When a robot's wrist loses power, a small pin must rise and block a four-spoked steel star on the motor shaft. That pin is yours. Zero is the floor it rises from.

It slides in a hardened bush, bore 5 mm, from z 0 down to −8. The star turns from z 1.0 to 2.5, its spokes passing over the bush. With power on, a 2 mm solenoid rod holds the pin's top down at z 0.5; without, the pin rises by 2 mm. A coil spring lifts it, 3 mm outside and 12 mm long when free. It stands on the floor of the blind hole that holds the bush, round a 1.5 mm vent, needs 6.5 mm of length with the pin down, and pushes with only 0.9 N, falling to 0.55 N.

The clutch behind the star slips at 0.45 N m, which puts 21 N on the pin at 21.5 mm radius. A stop from full speed hits harder. Three per arm make 3,000 a year.

With barely half a newton to lift it, the pin must be light and slide freely, yet take blows from a steel spoke. I turn it from 42CrMo4, harden it and grind the outside to 4.96 mm, which leaves 0.04 mm of play in the bush.

The spring needs 6.5 mm of length, and the bush is only 8 mm deep. So the pin is a cup that drops over its spring: 8 mm long, with a 3.3 mm bore and a roof 2 mm thick. The wall is 0.83 mm, and the roof is solid where the spokes strike.

Held down, the top stays 0.5 mm under the star. Raised by 2 mm, it reaches z 2.5 and covers the star's full thickness, while 5.5 mm of the pin still sits in the bush to carry the side load. The top edge is broken by only 0.2 mm, so that a spoke meets a straight flank and doesn't ride up.

The part in CadQuery (millimetres):

```python
"""Light brake pin."""

import cadquery as cq

SLIP = 0.04  # play of the pin in its bush
EDGE = 0.3
LIGHT_TAIL = dict(pin=5, cup=3.3, bush=(8, 8))
PIN_PROUD = 0.5
PIN_ROOF = 2


def brake_pin(t):
    """A cup round its spring. z = 0 on the floor that it rises from, with the pin held down: its top lies under the star."""
    outside, low, roof = t["pin"] - SLIP, PIN_PROUD - t["bush"][1], PIN_PROUD - PIN_ROOF
    cup = cq.Workplane("XY", origin=(0, 0, low)).circle(t["cup"] / 2).extrude(roof - low)
    return (
        cq.Workplane("XY", origin=(0, 0, low))
        .circle(outside / 2)
        .extrude(PIN_PROUD - low)
        .faces("<Z").edges().chamfer(EDGE)
        .faces(">Z").edges().chamfer(0.2)
        .cut(cup)
    )


t = LIGHT_TAIL

result = brake_pin(t)
```
